Housing of a guided air cylinder. Datum: front face y 0, mounting face z 0, middle x 0.

- Piston: 63 mm bore at z 36.8. Its 63.8 mm seal runs from y 35 to 195.
- Caps: inner faces at y 13 and 208, each with a 65 mm spigot, a 67 mm flange and, 4.5 mm in, a 67 x 2.5 circlip. Each holds a buffer that gives 1.2 mm when the piston strikes it with 1.3 J under 10 bar.
- Four ball bushes 28 x 30 with snap rings, at x ±62.5, z 32, centred at y 19.5 and 201.5; up to 320 N each. 20 mm rods pass through.
- Frame screws: x ±40, y 35, 75, 195; M8 from above or M10 from below, 12 mm sleeves below.
- Rear plate, y 221: four M8 at x ±50, z 12 and 52, with 12 mm sleeves.
- Air: G1/4 right and top, both ends, 10 bar.
- Size 8 T-slot switches on top.
- Room: 180 x 90 mm.
- 1,500 a year.

The switch slots run the whole length, so I extrude the section in 6063-T6 and machine only the ends, the bore, the holes and the underside. At 162 x 78 mm it leaves 4.5 mm outside each bush seat. Under a switch slot the wall is 4.8 mm along the bore and 3.8 mm at the cap seats, where 10 bar gives 1 x 32.5 / 3.8 = 8.6 MPa.

Between the bushes the rod passages are 25.5 mm, which leaves a shoulder to press each bush against.

Each bore end steps from 67 to 65 to 63 mm over 20° cones, so seals are squeezed in gradually. A 6 mm drilling at z 62 joins the side and top ports and opens in the 65 mm seat, where the piston seal can't touch its edge. It passes 13 mm above the bush seats and 2.25 mm from the last frame hole.

The circlip groove leaves only 1.8 mm underneath and 1.3 mm at the switch slots. It lies outside the pressure but carries the cap's thrust, 1 x π/4 x 65² = 3,320 N at 10 bar, and more when the piston strikes the buffer. There the air pushes with 1 x π/4 x 63² = 3,120 N, and with the buffer taken as a plain spring the blow peaks at about 2 x (3,120 x 0.0012 + 1.3) / 0.0012 = 8,400 N. I accept the thin wall because even 1.3 mm all round would see a pull of only 8,400 / (π x 70 x 1.3) = 29 MPa, and the thick wall beside each thin spot keeps the groove from bending open.

The part in FreeCAD (millimetres):

```python
"""Body."""

import math

import FreeCAD as App
import Part
from FreeCAD import Vector

BORE = 63
PISTON_Z = 36.8
GUIDE_X, GUIDE_Z = 62.5, 32
END_PLAY = 0.2  # lets a retaining ring snap in behind what it holds
EDGE, BREAK = 0.3, 0.2
LEAD = 0.5  # lead-in of seats and spigots
LEAD_ANGLE = 30
RAMP_ANGLE = 20  # of the cones that a seal is pushed over
POINT_ANGLE = 118  # floor of drilled holes
M8 = (8, 1.25, 6.8)
M10 = (10, 1.5, 8.5)
G14 = (13.157, 1.337, 11.8)  # ISO 228 G1/4
RUN_OUT = 3  # pitches of core hole under a blind thread
BODY_W, BODY_H, BODY_L = 162, 78, 221
CORNER = 2
DIE_R = 0.4
GROOVE_X, GROOVE_TOP, GROOVE_FLOOR, GROOVE_DEPTH = 21, 14, 10, 8  # for the switches' leads
SLOT_X, SLOT_MOUTH, SLOT_DEPTH = 6.7, 5.1, 5.1  # T-slot for size 8 proximity switches
SLOT_W, SLOT_LIP = 6.5, 1  # its undercut
PASSAGE_D = 25.5  # round each guide rod; leaves each bush's inner rim free for a puller
MOUNT_X, MOUNT_YS, MOUNT_SINK_D = 40, (35, 75, 195), 15
MOUNT_SINK, MOUNT_THREAD = 9, 20
REAR_W, REAR_THREAD = 100, 18  # four M8 holes in the rear face
CENTRING_D = 12  # H7 recess for a 12 mm centring sleeve
CENTRING_DEPTH = 2.6
PATTERN_W, PATTERN_H = 80, 40
PLUG_X, PORT_YS, PORT_SINK_D = 58, (20.5, 204.5), 14.5
PORT_Z, PORT_THREAD = 62, 13  # working ports in the right side
AIRWAY_D, AIRWAY_END_X = 6, 16  # joins side port, top port and cap seat
ENTRY_D, ENTRY_DEPTH = 67, 8.2  # the cap's O-ring passes the circlip's groove untouched
SEAT_D, SEAT_PAST = 65, 0.5  # runs on past the airway, whose edge the piston seal thus never meets
CLIP_GROOVE_D, CLIP_GROOVE_W, CLIP_EDGE = 70, 2.65, 4.5
SNAP_GROOVE_D, SNAP_GROOVE_W, SNAP_EDGE = 28.8, 1.3, 3
BALL_BUSH_D = 28
BALL_BUSH_L = 30
LEAD_SLOPE = 1 / math.tan(math.radians(LEAD_ANGLE))
LEAD_L = LEAD * LEAD_SLOPE
RAMP_SLOPE = 1 / math.tan(math.radians(RAMP_ANGLE))
FRONT_SEAT, REAR_SEAT = (depth + AIRWAY_D / 2 + SEAT_PAST for depth in (PORT_YS[0], BODY_L - PORT_YS[1]))
BORE_RAMP = (SEAT_D - BORE) / 2 * RAMP_SLOPE
BUSH_Y = SNAP_EDGE + SNAP_GROOVE_W + END_PLAY
GUIDE_SEAT = BUSH_Y + BALL_BUSH_L
GUIDES = [(-GUIDE_X, GUIDE_Z), (GUIDE_X, GUIDE_Z)]
MOUNTS = [(x, y) for x in (-MOUNT_X, MOUNT_X) for y in MOUNT_YS]
PATTERN = [(i * PATTERN_W / 2, k * PATTERN_H / 2) for i, k in ((-1, -1), (-1, 1), (1, 1), (1, -1))]
REAR_HOLES = [(x * REAR_W / PATTERN_W, GUIDE_Z + z) for x, z in PATTERN]

# Turns of a cutter, from the top face to the others
TOP = App.Rotation()
FRONT = App.Rotation(Vector(1, 0, 0), 90)
REAR = App.Rotation(Vector(1, 0, 0), -90)
UNDERSIDE = App.Rotation(Vector(1, 0, 0), 180)
RIGHT = App.Rotation(Vector(1, 1, 1), 120)
RIGHT_SEAM_UP = App.Rotation(Vector(1, 0, 1), 180)


def point_length(d):
    return d / 2 / math.tan(math.radians(POINT_ANGLE / 2))


def core_depth(thread, depth):
    return depth + RUN_OUT * thread[1]


def half_section(points):
    """The section of a round piece or hole, from (radius, z) corners."""
    corners = [Vector(r, 0, z) for r, z in points]
    return Part.Face(Part.makePolygon(corners + corners[:1]))


def cutter(points):
    """The room of a round hole that goes down from z = 0."""
    section = half_section([(0, 0), *points, (0, points[-1][1])] if points[-1][0] else [(0, 0), *points])
    return section.revolve(Vector(0, 0, 0), Vector(0, 0, 1), 360)


def placed(shape, position, turn):
    shape = shape.copy()
    shape.Placement = App.Placement(Vector(*position), turn)
    return shape


def drilled_hole(d, depth):
    return cutter([(d / 2, 0), (d / 2, -depth), (0, -depth - point_length(d))])


def blind_thread(thread, depth, sink_d):
    d, _, core = thread
    drilled = core_depth(thread, depth)
    return cutter([(sink_d / 2, 0), (d / 2, (d - sink_d) / 2), (d / 2, -depth), (core / 2, -depth), (core / 2, -drilled), (0, -drilled - point_length(core))])


def centring_recess(thread):
    r, t = CENTRING_D / 2, thread[0] / 2
    return cutter([(r + EDGE, 0), (r, -EDGE), (r, -CENTRING_DEPTH), (t + EDGE, -CENTRING_DEPTH), (t, -CENTRING_DEPTH - EDGE)])


def grooved_seat(d, depth, edge, groove_d, groove_w, below=()):
    """A bored seat with its lead-in and the groove for a retaining ring."""
    r, groove_r, groove_end = d / 2, groove_d / 2, edge + groove_w
    return cutter([(r + LEAD, 0), (r, -LEAD_L), (r, -edge), (groove_r, -edge), (groove_r, -groove_end), (r, -groove_end), (r, -depth), *below])


def cap_seat(depth):
    """Under the shoulder one cone leads the O-ring into the seat; a second, from the seat's full width, leads the piston into the bore."""
    r = SEAT_D / 2
    cones = [(r + LEAD, -ENTRY_DEPTH), (r, -ENTRY_DEPTH - LEAD * RAMP_SLOPE), (r, -depth), (BORE / 2, -depth - BORE_RAMP)]
    return grooved_seat(ENTRY_D, ENTRY_DEPTH, CLIP_EDGE, CLIP_GROOVE_D, CLIP_GROOVE_W, cones)


def body_outline(stock=0):
    """The corners of the extruded section, anticlockwise from the lower right; stock lies on the underside."""
    w, top = BODY_W / 2, BODY_H
    floor, under = top - GROOVE_DEPTH, top - SLOT_LIP - (SLOT_W - SLOT_MOUTH) / 2
    groove = [(GROOVE_TOP / 2, top), (GROOVE_FLOOR / 2, floor)]
    slot = [(SLOT_MOUTH / 2, top), (SLOT_MOUTH / 2, top - SLOT_LIP), (SLOT_W / 2, under), (SLOT_W / 2, top - SLOT_DEPTH)]
    right = [(w - CORNER - stock, -stock), (w, CORNER), (w, top - CORNER), (w - CORNER, top)]
    for middle, flank in ((GROOVE_X, groove), (SLOT_X, slot)):
        right += [(middle + x, z) for x, z in flank] + [(middle - x, z) for x, z in reversed(flank)]
    return right + [(-x, z) for x, z in reversed(right)]


def rounded_wire(corners, radius):
    """A closed wire of straight lines with an arc at each corner."""
    arcs = []
    for before, corner, after in zip(corners[-1:] + corners[:-1], corners, corners[1:] + corners[:1]):
        a, b = (before - corner).normalize(), (after - corner).normalize()
        half = a.getAngle(b) / 2
        setback = radius / math.tan(half)
        middle = corner + (a + b).normalize() * (radius / math.sin(half) - radius)
        arcs.append((corner + a * setback, middle, corner + b * setback))
    edges = []
    for previous, arc in zip(arcs[-1:] + arcs[:-1], arcs):
        edges.append(Part.LineSegment(previous[2], arc[0]).toShape())
        edges.append(Part.Arc(*arc).toShape())
    return Part.Wire(edges)


def body_section(bore, stock=0):
    wires = [rounded_wire([Vector(x, 0, z) for x, z in body_outline(stock)], DIE_R)]
    for x, z, d in [(0, PISTON_Z, bore)] + [(x, z, PASSAGE_D) for x, z in GUIDES]:
        wires.append(Part.Wire(Part.makeCircle(d / 2, Vector(x, 0, z), Vector(0, 1, 0))))
    return Part.makeFace(wires, "Part::FaceMakerBullseye")


def broken_edge(d):
    return cutter([(d / 2 + BREAK, 0), (d / 2, -BREAK)])


body = body_section(BORE).extrude(Vector(0, BODY_L, 0))
# The outer edges of both ends; the round openings have one vertex each
end_edges = [e for e in body.Edges if abs(e.CenterOfMass.y - BODY_L / 2) > BODY_L / 4 and len(e.Vertexes) == 2]
body = body.makeChamfer(EDGE, end_edges)

# At each end, seats for a cap and two ball bushes
for end_y, turn, depth in ((0, FRONT, FRONT_SEAT), (BODY_L, REAR, REAR_SEAT)):
    body = body.cut(placed(cap_seat(depth), (0, end_y, PISTON_Z), turn))
    for x, z in GUIDES:
        seat = grooved_seat(BALL_BUSH_D, GUIDE_SEAT, SNAP_EDGE, SNAP_GROOVE_D, SNAP_GROOVE_W)
        body = body.cut(placed(seat, (x, end_y, z), turn))

# Rear mounting holes
for x, z in REAR_HOLES:
    body = body.cut(placed(blind_thread(M8, REAR_THREAD, CENTRING_D - 2 * EDGE), (x, BODY_L, z), REAR))
    body = body.cut(placed(centring_recess(M8), (x, BODY_L, z), REAR))

# Mounting holes from above
for x, y in MOUNTS:
    sink_r, core_r = MOUNT_SINK_D / 2, M10[2] / 2
    hole = cutter([(sink_r, 0), (sink_r, -MOUNT_SINK), (core_r, -MOUNT_SINK), (core_r, -BODY_H)])
    body = body.cut(placed(hole, (x, y, BODY_H), TOP))
    body = body.cut(placed(broken_edge(MOUNT_SINK_D), (x, y, BODY_H), TOP))

# Their threads and centring recesses in the milled underside
for x, y in MOUNTS:
    body = body.cut(Part.makeCylinder(M10[0] / 2, MOUNT_THREAD, Vector(x, y, 0)))
    body = body.cut(placed(centring_recess(M10), (x, y, 0), UNDERSIDE))

# Spare G1/4 ports on top
for y in PORT_YS:
    body = body.cut(placed(blind_thread(G14, PORT_THREAD, PORT_SINK_D), (PLUG_X, y, BODY_H), TOP))

# Working G1/4 ports and the airways into the cap seats
# The ports' seams lie where the spare ports break in, so that each drill point stays one face
for y in PORT_YS:
    body = body.cut(placed(blind_thread(G14, PORT_THREAD, PORT_SINK_D), (BODY_W / 2, y, PORT_Z), RIGHT_SEAM_UP))
for y in PORT_YS:
    body = body.cut(placed(drilled_hole(AIRWAY_D, BODY_W / 2 - AIRWAY_END_X), (BODY_W / 2, y, PORT_Z), RIGHT))

result = body
Part.show(result)
```
